A pool cleaner steers by a free-running wheel at each end. This fork holds the wheel; the owner sets its angle by hand, and it must stay there.

From the wheel well's roof and the steering axis:
- hole on the axis, 12.25 mm across, 11.5 mm deep and open above;
- beside it a curved slot, 14 to 18.3 mm from the axis and 17.5 mm high, with notches 0.7 mm deep in its outer wall, every 3° over ±15°;
- wheel 40 mm across, hub 16 mm wide, its centre 23.7 mm below the roof;
- axle 4 mm, 24 mm long, knurled under its head;
- the well's nearest wall is 21 mm from the axis.

It snaps in without screws. It bears 100 N if the full cleaner is set down on one end, and works in pool water without grease. 100,000 a year.

Snapping, clicking and turning in one piece call for acetal: it springs, and it slides in water without grease.

A 12 mm stem, slit down its middle, goes up the hole. Its two halves carry barbs 0.75 mm proud that catch above the hole with 0.3 mm of play. Beside it stands a finger, 2.4 mm thick and 17 mm long, with a small pip near its tip. To leave a notch it bends 0.7 mm: a strain of 1.5 × 2.4 × 0.7 / 15.7² = 1%. In the notch it is unbent, so it doesn't creep and lose its click.

The cheeks are 3 mm thick and 16.6 mm apart, which leaves the hub 0.6 mm. At 50 N each, the axle presses with 50 / (4 × 3) = 4 MPa. One hole is 3.92 mm, for the knurl to bite; the other is 4.1 mm. The crown is 2.6 mm thick and clears the wheel by 1.1 mm.

The model, in build123d:

```python
"""End fork. The steering axis is the z axis; z = 0 lies 24.5 under the well's roof and 0.8 under the wheel's centre.
ROOF_Z, SOCKET_Z and FINGER_Z are heights over the pool's floor, which lies at z = -20."""

from build123d import *

ROOF_Z = 44.5
SOCKET_Z = 56
WHEEL_D = 40
AXLE_D = 4
END_LIFT = 0.8  # the body rocks on its side wheels: the jet tips it onto the leading end wheel, which alone steers, so the way back differs from the way out
CHEEK_X = (8.3, 11.3)
FORK_W = 18
STEM_D = 12
BARB = 0.75
FINGER_X = (15.6, 18)
FINGER_W = 3.6
FINGER_Z = 62
CLICK_DEPTH = 0.7
CLICK_R = FINGER_X[1] + 0.3


def block(x0, x1, y0, y1, z0, z1):
    return Solid.make_box(abs(x1 - x0), abs(y1 - y0), abs(z1 - z0), Plane((min(x0, x1), min(y0, y1), min(z0, z1))))


def rod(d, a, b):
    a, b = Vector(a), Vector(b)
    return Solid.make_cylinder(d / 2, (b - a).length, Plane(a, z_dir=b - a))


def prism(face, x0, x1):
    """A face in the YZ plane, drawn out from x0 to x1."""
    return Solid.extrude(face.translate((x0, 0, 0)), (x1 - x0, 0, 0))


def yz(points, radii=()):
    return rounded([(0, y, z) for y, z in points], radii)


def turned(profile):
    """A solid of revolution about z from r, z points."""
    return Solid.revolve(Face(Wire.make_polygon([(r, 0, z) for r, z in profile])), 360, Axis.Z)


def rounded(points, radii):
    """A polygon with a radius at each corner."""
    face = Face(Wire.make_polygon(points))
    for point, r in zip(points, radii):
        if r:
            face = face.fillet_2d(r, [face.vertices().sort_by_distance(Vector(point))[0]])
    return face


FORK_TOP, FORK_SNAP = ROOF_Z - WHEEL_D / 2, SOCKET_Z - WHEEL_D / 2 + 0.3


def fork_holes(x1=20, z=0):
    """The axle is knurled into the cheek at -x, and lies in the other."""
    return [rod(AXLE_D - 0.08, (-x1, 0, z), (-CHEEK_X[0] + 1, 0, z)), rod(AXLE_D + 0.1, (CHEEK_X[0] - 1, 0, z), (x1, 0, z))]


def drawn_both_ways(points, width):
    """A profile in x and z, with draft to both sides of y = 0."""
    with BuildPart() as part:
        with BuildSketch(Plane.XZ):
            Polygon(*points, align=None)
        extrude(amount=width / 2, taper=0.6)
        mirror(about=Plane.XZ)
    return part.part


def fork(crown_half, prong=(), lift=0):
    (x0, x1), under = CHEEK_X, FORK_TOP - 3 + lift / 2
    half = [(x0, under), (x0, -7), (x1, -7), (x1, under), (crown_half, under), (crown_half, FORK_TOP), *prong]
    with BuildPart() as part:
        add(drawn_both_ways(half + [(-x, z) for x, z in half[::-1]], FORK_W))
        add(prism(yz([(-5, -6), (5, -6), (FORK_W / 2 + 0.5, under - 1), (FORK_W / 2 + 0.5, 60), (-FORK_W / 2 - 0.5, 60), (-FORK_W / 2 - 0.5, under - 1)], (5, 5)), -30, 30), mode=Mode.INTERSECT)
        add(fork_holes(z=lift), mode=Mode.SUBTRACT)
    return part.part


r, (f0, f1), top, tip = STEM_D / 2, FINGER_X, FORK_SNAP + 3.5, FINGER_Z - WHEEL_D / 2 - 0.3
with BuildPart() as part:
    add(fork(f1 + 1, lift=END_LIFT))
    with BuildPart(mode=Mode.PRIVATE) as stem:
        add(turned([(0, FORK_TOP - 1), (r, FORK_TOP - 1), (r, top - 3), (r - 0.7, top), (0, top)]))
        add(turned([(0, FORK_SNAP), (r + BARB, FORK_SNAP), (r + BARB, FORK_SNAP + 0.6), (r - 0.8, top), (0, top)]) & block(-9, 9, -2.5, 2.5, 0, 60))
        slot = Face(Wire.make_polygon([(-3.2, 0), (-3.4, -8), (3.4, -8), (3.2, 0), (3.4, 8), (-3.4, 8)]))
        add(Solid.extrude(slot.translate((0, 0, FORK_TOP - 0.5)), (0, 0, 20)), mode=Mode.SUBTRACT)
    add(stem.part)
    add(block(f0, f1, -FINGER_W / 2, FINGER_W / 2, FORK_TOP - 1, tip))
    nose = CLICK_R + CLICK_DEPTH  # the pip fills its notch with the finger unbent, so that the acetal doesn't creep
    pip = Face(Wire.make_polygon([(f1 - 0.5, -0.65), (f1, -0.65), (nose, -0.08), (nose, 0.08), (f1, 0.65), (f1 - 0.5, 0.65)]))
    add(Solid.extrude(pip.translate((0, 0, tip - 3)), (0, 0, 3)))

result = part.part
```
